Barrel and valve chest of a boat toilet's hand pump. Datum: barrel axis, deck level; x right, y aft, z up, mm.
- Foot: gasket face z 78.7; 6.3 screws at (39, 0), (−36, ±13). A 40 mm flap inside, hinged at x −20, swings up 72 degrees.
- Piston: O-ring for 50 bore, travelling z 149.5 to 254.5; stop washer, 31.8 across, lands at z 269.5.
- Rod: 12 mm; seal 12 x 20 x 5 and its 24 mm push-in ring, fitted from below. Knob lands at z 315.
- Waste outlet: face y 39, z 114, passage 37; 6.3 screws at x ±38.
- Valve cover: 58 x 79, face y 54, centre z 243.5; 4.8 screws at x ±23.5, z 0 and ±33 from centre.
- Valve seat: plate 36.6 x 72.6 x 3, let in flush with the chest's face, same centre.
- Selector shaft: 6 mm, along x at y 36, z 225.5; two O-rings 5.5 x 2; turns 50 degrees. Its 6 mm lever stands at x 37, reaches 52 mm above the shaft and tips forward.
- Air valve: G1/8, (−26, 34, 260).
- 200 N along the rod, 50 N sideways on the raised knob, 100 N on the selector lever's tip; 1 bar; sea water. 10,000 yearly.

Barrel, chest, outlet and foot in one ABS moulding save three sealed joints. Moulding needs draft but the O-ring needs a parallel wall, so the barrel is bored to 50 mm afterwards, from z 145 to 268. Its 4 mm wall sees only 0.1 x 25 / 4 = 0.6 MPa at 1 bar. Below the O-ring's travel it widens to 55.8 mm at the foot, which gives the flap room to stand up.

The rod runs in a 36 mm long neck. Its seal sits in a 20 mm seat with a lead-in, and the push-in ring bites in a wider step, so changing the seal leaves the seat unharmed.

A sideways push on the knob levers on the foot, so the screw lugs are 14 mm high, cored from below. The screws lie nearly in line, which leaves fore-and-aft pushes as the weak direction. Gussets carry the outlet's ears. A window near the top joins barrel and chest, and two pegs, on chest and barrel, stop the selector's lever. They meet it 26 mm from the shaft, so 100 N at its tip is 100 x 52 / 26 = 200 N on a peg. About 10 mm out from the barrel, that bends the 14 x 3.6 mm section to 2000 / 118 = 17 MPa, under half of ABS's strength of some 40.

CAD program (FreeCAD, mm):

```python
"""Cylinder."""

import math

import FreeCAD as App
import Part
from FreeCAD import Vector

DRAFT = 1
SIDE_DRAFT = 0.6
FLAP_CLAMPED = 2.5
BASE_Z = 76.2
FOOT_Z = BASE_Z + FLAP_CLAMPED
FOOT_R = 35
LUG_H = 14
FOOT_SCREWS = [(39, 0), (-36, 13), (-36, -13)]
BARREL_D, COLLAR_D, COLLAR_Z, TOP_Z, NECK_Z = 58, 63, 145, 283, 315
BORE = 50
BORED_Z = 268
GLAND_Z = 269.5
ROOF_Z = 279
SEAL_D, SEAL_ROOM, RING_D = 20, 5.8, 24  # seats of the 12 x 20 x 5 rod seal and of its push-in ring
ROD_D = 12
CHEST_Z = 204
CHEST_Y = 54
CHEST_W = 40
CHEST_FLANGE = 9
CHEST_BOSS = 14.5
CHEST_H, CHEST_MID = TOP_Z - CHEST_Z, (TOP_Z + CHEST_Z) / 2
COVER_SCREWS = [(x, z) for x in (-23.5, 23.5) for z in (-33, 0, 33)]
VALVE_Y = 18
PLATE_T = 3
SHAFT_D, SHAFT_Y, SHAFT_Z, SHAFT_END = 6, 36, CHEST_MID - VALVE_Y, -9
BOSS_X = 26
LEVER_X = 37
THROW = 50
STOP_R = 26
STOP_L = 14
AIR_Y = 34
AIR_Z = 260
AIR_D = 9.73
AIR_L = 8
AIR_PORT = App.Placement(Vector(-BOSS_X, AIR_Y, AIR_Z), App.Rotation(Vector(0, 1, 0), Vector(0, 0, -1), Vector(-1, 0, 0)))
PORT_Z, PORT_Y, PORT_T, PORT_D, PORT_EAR, PORT_BORE = 114, 39, 4.5, 58, 38, 37


def along_x(x=0, y=0, z=0):
    return App.Placement(Vector(x, y, z), App.Rotation(Vector(0, 1, 0), Vector(0, 0, 1), Vector(1, 0, 0)))


def along_y(x=0, y=0, z=0):
    return App.Placement(Vector(x, y, z), App.Rotation(Vector(-1, 0, 0), Vector(0, 0, 1), Vector(0, 1, 0)))


def turned(*points, on=App.Placement()):
    """What a half section (radius, height) sweeps about the placement's z axis."""
    section = Part.makePolygon([Vector(radius, 0, height) for radius, height in points + points[:1]])
    body = Part.Face(section).revolve(Vector(0, 0, 0), Vector(0, 0, 1), 360)
    body.Placement = on
    return body


def peg(d0, d1, start, end, on=App.Placement()):
    """A round bar along the placement's z axis, d0 across at its start and d1 at its end."""
    return turned((0, start), (d0 / 2, start), (d1 / 2, end), (0, end), on=on)


def spread(depth, draft):
    """How much a drafted feature's width changes over a depth."""
    return 2 * depth * math.tan(math.radians(draft))


def hull(level, *discs):
    """The outline round discs (x, y, radius) that are listed anticlockwise."""

    def rim(disc, angle):
        x, y, radius = disc
        return Vector(x + radius * math.cos(angle), y + radius * math.sin(angle), level)

    others = discs[1:] + discs[:1]
    angles = []
    for (x0, y0, r0), (x1, y1, r1) in zip(discs, others):
        lean = (r0 - r1) / math.hypot(x1 - x0, y1 - y0)
        angles.append(math.atan2(y1 - y0, x1 - x0) - math.acos(lean))
    edges = []
    for disc, other, angle, following in zip(discs, others, angles, angles[1:] + angles[:1]):
        middle = angle + ((following - angle) % (2 * math.pi)) / 2
        edges.append(Part.LineSegment(rim(disc, angle), rim(other, angle)).toShape())
        edges.append(Part.Arc(rim(other, angle), rim(other, middle), rim(other, following)).toShape())
    return Part.Wire(edges)


def drafted_slot(on, length, width, reach, draft, angle=0):
    """A slot that narrows along its reach, or widens if the draft is negative."""
    change = spread(abs(reach), draft)
    x = (length - width) / 2
    r0, r1 = width / 2, (width - change) / 2
    body = Part.makeLoft([hull(0, (x, 0, r0), (-x, 0, r0)), hull(reach, (x, 0, r1), (-x, 0, r1))], True, True)
    body.Placement = on * App.Placement(Vector(0, 0, 0), App.Rotation(Vector(0, 0, 1), angle))
    return body


def drafted_block(on, width, height, reach, draft):
    """A centred block that narrows along its reach."""
    change = spread(abs(reach), draft)
    x0, z0 = width / 2, height / 2
    x1, z1 = (width - change) / 2, (height - change) / 2
    body = Part.makeWedge(-x0, 0, -z0, -z1, -x1, x0, abs(reach), z0, z1, x1)
    body.Placement = on * App.Placement(Vector(0, 0, 0), App.Rotation(Vector(1, 0, 0), 90 if reach > 0 else -90))
    return body


def ridged(across, up, reach):
    """A bar between two pairs of limits on the mould's parting plane, drafted toward both halves."""
    middle = along_x(0, (across[0] + across[1]) / 2, (up[0] + up[1]) / 2)
    width, height = across[1] - across[0], up[1] - up[0]
    return drafted_block(middle, width, height, reach, SIDE_DRAFT).fuse(
        drafted_block(middle, width, height, -reach, SIDE_DRAFT)
    )


def foot_outline():
    outer, rear, front = [(x, y, 8) for x, y in FOOT_SCREWS]
    return Part.Face(hull(FOOT_Z, outer, (0, 0, FOOT_R), rear, (rear[0] - 0.5, 0, 8), front, (0, 0, FOOT_R)))


def port_outline():
    outline = Part.Face(hull(0, (PORT_EAR, 0, 8), (0, 0, PORT_D / 2), (-PORT_EAR, 0, 8), (0, 0, PORT_D / 2)))
    outline.Placement = along_y(0, PORT_Y, PORT_Z)
    return outline


def barrel_room():
    """The cylinder's inside. It is moulded with draft, then bored parallel.
    The lip seal's seat has a lead-in; its ring bites in a wider step, so that changing the seal leaves the seat unharmed."""
    r, seal, lock, shoulder = BORE / 2, SEAL_D / 2, RING_D / 2, ROOF_Z - SEAL_ROOM
    wall = [(r, COLLAR_Z), (r, BORED_Z), (r - 1.4, BORED_Z)]
    gland = [(lock + 3, ROOF_Z), (lock + 2.8, GLAND_Z), (lock + 0.05, GLAND_Z), (lock, shoulder), (seal + 0.6, shoulder), (seal, shoulder + 1.2), (seal, ROOF_Z)]
    return turned((0, FOOT_Z), (r + 2.9, FOOT_Z), (r + 2.2, COLLAR_Z - 7), *wall, (r - 1.6, ROOF_Z), *gland, (0, ROOF_Z))


def chest_room():
    """The valve chest's inside, with a ledge and a post for the valve seat, the window to the barrel and a saddle for the selector shaft."""
    room = drafted_block(along_y(0, CHEST_Y, CHEST_MID), CHEST_W - 6, CHEST_H - 8, 10 - CHEST_Y, SIDE_DRAFT)
    room = room.cut(peg(BARREL_D, BARREL_D, CHEST_Z, TOP_Z))
    seat = Part.makeBox(
        CHEST_W - 3, PLATE_T, CHEST_H - 6,
        Vector(-(CHEST_W - 3) / 2, CHEST_Y - PLATE_T, CHEST_MID - (CHEST_H - 6) / 2),
    )
    post = drafted_block(
        along_y(0, CHEST_Y - PLATE_T - 25, CHEST_MID),
        8 + spread(25, DRAFT), 2.6 + spread(25, DRAFT), 25, DRAFT,
    )
    window = drafted_block(
        along_y(0, BARREL_D / 2 + 1, (BORED_Z + ROOF_Z) / 2),
        24, ROOF_Z - BORED_Z - 1.5, -12, DRAFT,
    )
    ledge = drafted_block(
        along_y(SHAFT_END + 2.5, SHAFT_Y + 2 - 14, SHAFT_Z),
        3 + spread(14, DRAFT), 13 + spread(14, DRAFT), 14, DRAFT,
    )
    saddle = Part.makeBox(
        1 - SHAFT_END, 3, SHAFT_D + 0.2,
        Vector(SHAFT_END - 1, SHAFT_Y, SHAFT_Z - (SHAFT_D + 0.2) / 2),
    )
    return (
        room.fuse(seat)
        .cut(post)
        .fuse(window)
        .cut(ledge)
        .fuse(peg(SHAFT_D + 0.2, SHAFT_D + 0.2, SHAFT_END - 1, 0, along_x(0, SHAFT_Y, SHAFT_Z)))
        .fuse(saddle)
    )


def lug_cores():
    """The foot's screw holes, and the pockets that core its lugs from below."""
    depth = LUG_H - 4
    inner = COLLAR_D + 1
    collar = peg(inner, inner + spread(depth, DRAFT), FOOT_Z, FOOT_Z + depth)
    cores = []
    for x, y in FOOT_SCREWS:
        middle = App.Placement(Vector(x / 2, y, FOOT_Z), App.Rotation())
        core = drafted_slot(middle, abs(x) + 9.4, 9.4, depth, DRAFT).cut(collar)
        cores.append(core.fuse(peg(7, 6.7, FOOT_Z + 1, FOOT_Z + LUG_H, App.Placement(Vector(x, y, 0), App.Rotation()))))
    return cores


r = BARREL_D / 2

foot = ridged((-40, 40), (0, FOOT_Z + 5), 50)
for x, y in FOOT_SCREWS:
    lug = ridged((y - 8, y + 8), (0, FOOT_Z + LUG_H), 50)
    foot = foot.fuse(lug.common(Part.makeBox(30, 18, 30, Vector(x - 15, y - 9, FOOT_Z - 15))))
foot = foot.common(foot_outline().extrude(Vector(0, 0, LUG_H)))
for core in lug_cores():
    foot = foot.cut(core)

# they carry the port's ears, above and below each screw head
gusset_outline = Part.makePolygon([
    Vector(-r + 2, 12, 0),
    Vector(r - 2, 12, 0),
    Vector(PORT_EAR - 1, PORT_Y - 3, 0),
    Vector(1 - PORT_EAR, PORT_Y - 3, 0),
    Vector(-r + 2, 12, 0),
])
gusset_room = Part.Face(gusset_outline).extrude(Vector(0, 0, COLLAR_Z))
gussets = [
    gusset_room.common(ridged((0, PORT_Y - 1), (z - 1.6, z + 1.6), PORT_EAR))
    for z in (PORT_Z - 8, PORT_Z + 8)
]

port = port_outline().extrude(Vector(0, -PORT_T, 0))
for x in (-PORT_EAR, PORT_EAR):
    port = port.cut(Part.makeCylinder(3.4, PORT_T, Vector(x, PORT_Y - PORT_T, PORT_Z), Vector(0, 1, 0)))
# the flange's drafted back; the mould opens along x
port = port.common(ridged((PORT_Y - PORT_T, PORT_Y + 90), (PORT_Z - 90, PORT_Z + 90), 90))
for gusset in gussets:
    port = port.fuse(gusset)
port = port.fuse(peg(PORT_BORE + 7, PORT_BORE + 8, 0, PORT_Y, along_y(z=PORT_Z)))

chest = (
    ridged((0, CHEST_Y + 5), (CHEST_Z, TOP_Z + 5), CHEST_W / 2)
    .fuse(ridged((CHEST_Y - CHEST_FLANGE, CHEST_Y + 5), (CHEST_Z, TOP_Z + 5), r))
    .fuse(ridged((0, CHEST_Y + 5), (ROOF_Z, TOP_Z + 5), r))
)
for x, z in COVER_SCREWS:
    if x > 0:
        chest = chest.fuse(ridged((CHEST_Y - CHEST_BOSS, CHEST_Y), (CHEST_MID + z - 4, CHEST_MID + z + 4), r - 0.5))
for angle, side in ((0, 1), (THROW, -1)):  # the lever's two stops, which stand on flange and barrel
    stop = (
        along_x(LEVER_X + 2, SHAFT_Y, SHAFT_Z)
        * App.Placement(Vector(0, 0, 0), App.Rotation(Vector(0, 0, 1), angle))
        * App.Placement(Vector(side * (SHAFT_D + STOP_L) / 2, STOP_R, 0), App.Rotation())
    )
    chest = chest.fuse(drafted_slot(stop, STOP_L, 3.6, CHEST_W / 2 - LEVER_X - 3, -SIDE_DRAFT))
chest = chest.common(Part.makeBox(2 * BARREL_D, 2 * CHEST_Y, 2 * TOP_Z, Vector(-BARREL_D, -CHEST_Y, -TOP_Z)))
for x, z in COVER_SCREWS:
    chest = chest.cut(peg(3.9, 3.7, 0, -CHEST_BOSS, along_y(x, CHEST_Y, CHEST_MID + z)))
    if z:  # coring between the screws
        chest = chest.cut(drafted_slot(along_y(x, CHEST_Y, CHEST_MID + z / 2), 25, 3.6, 3 - CHEST_FLANGE, DRAFT, 90))
chest = (
    chest.fuse(peg(16.5, 16, CHEST_W / 2 - 1, BOSS_X, along_x(0, SHAFT_Y, SHAFT_Z)))
    .fuse(peg(18.4, 18, CHEST_W / 2 - BOSS_X - 1, 0, AIR_PORT))
)

result = (
    turned((0, FOOT_Z), (COLLAR_D / 2, FOOT_Z), (COLLAR_D / 2 - 0.7, COLLAR_Z - 5), (r, COLLAR_Z + 2), (r, TOP_Z), (10.3, TOP_Z), (9.7, NECK_Z), (0, NECK_Z))
    .fuse(foot)
    .fuse(port)
    .fuse(chest)
    .cut(barrel_room())
    .cut(chest_room())
    .cut(peg(PORT_BORE - 1, PORT_BORE, 0, PORT_Y, along_y(z=PORT_Z)))
    .cut(peg(ROD_D + 0.25, ROD_D + 0.9, ROOF_Z, NECK_Z))
    .cut(peg(AIR_D, AIR_D, -AIR_L - 2, 0, AIR_PORT))
    .cut(turned((0, 10), (SHAFT_D / 2 + 0.1, 10), (SHAFT_D / 2 + 0.15, BOSS_X - 5.5), (4.5, BOSS_X - 5.5), (4.55, BOSS_X), (0, BOSS_X), on=along_x(0, SHAFT_Y, SHAFT_Z)))
    .removeSplitter()
)
Part.show(result)
```
